- Round stub that a flexible litter hose is fitted to, in an outdoor suction sweeper. One stands on a 4 mm steel wall, one on a 5 mm steel roof.
- Both sheets have a 100.3 mm hole. Nothing may stand out beyond the sheet's far face.
- The hose ends in a rubber cuff of 100 mm bore. Its mouth sits 10 mm off the wall, or 11 mm off the roof, and its gripping length is 34 mm. A 12 mm clip tightens it, centred 16 mm from the mouth.
- Drink cans 66 mm across pass through, with sand and wet leaves, in 0.17 m³/s of air at up to 1.9 kPa suction.
- 600 a year.

The cuff fixes the outside at 100 mm, and a can has to pass inside. Tube of 100 x 2 mm leaves a 96 mm bore, 30 mm more than the can, and the air runs at 0.17/0.00724 = 23 m/s.

Length follows from the stack. On the wall it is 4 mm of sheet, 10 mm free and 32 mm in the cuff: 46 mm. On the roof the stub starts 2 mm up inside the hole, so 3 + 11 + 32 gives 46 mm again, and one part serves both places. The clip sits wholly over the tube.

I saw it square from mild steel S235 tube and weld it into the sheet. The 100.3 mm holes are too tight for that: stock tube of this size may measure up to 100.5 mm, and then it doesn't go in. So I ask the designers of the wall and the roof to cut their holes to 101 mm. That leaves 0.25 mm all round the largest tube and 0.5 mm round one of true size; the weld, run all round, closes the gap. The stub itself stays plain 100 mm tube. The 2 mm wall takes a fillet weld and stays round under the clip. I add no bead, because the clip does the holding, and a plain cut needs no tool.

CAD program (OpenSCAD, mm):

```openscad
// Hose spigot.

$fn = 256;

DUCT_D = 100;
SPIGOT_L = 46;
eps = 0.01;

difference() {
    cylinder(d = DUCT_D, h = SPIGOT_L);
    translate([0, 0, -eps])
        cylinder(d = DUCT_D - 4, h = SPIGOT_L + 2 * eps);
}
```
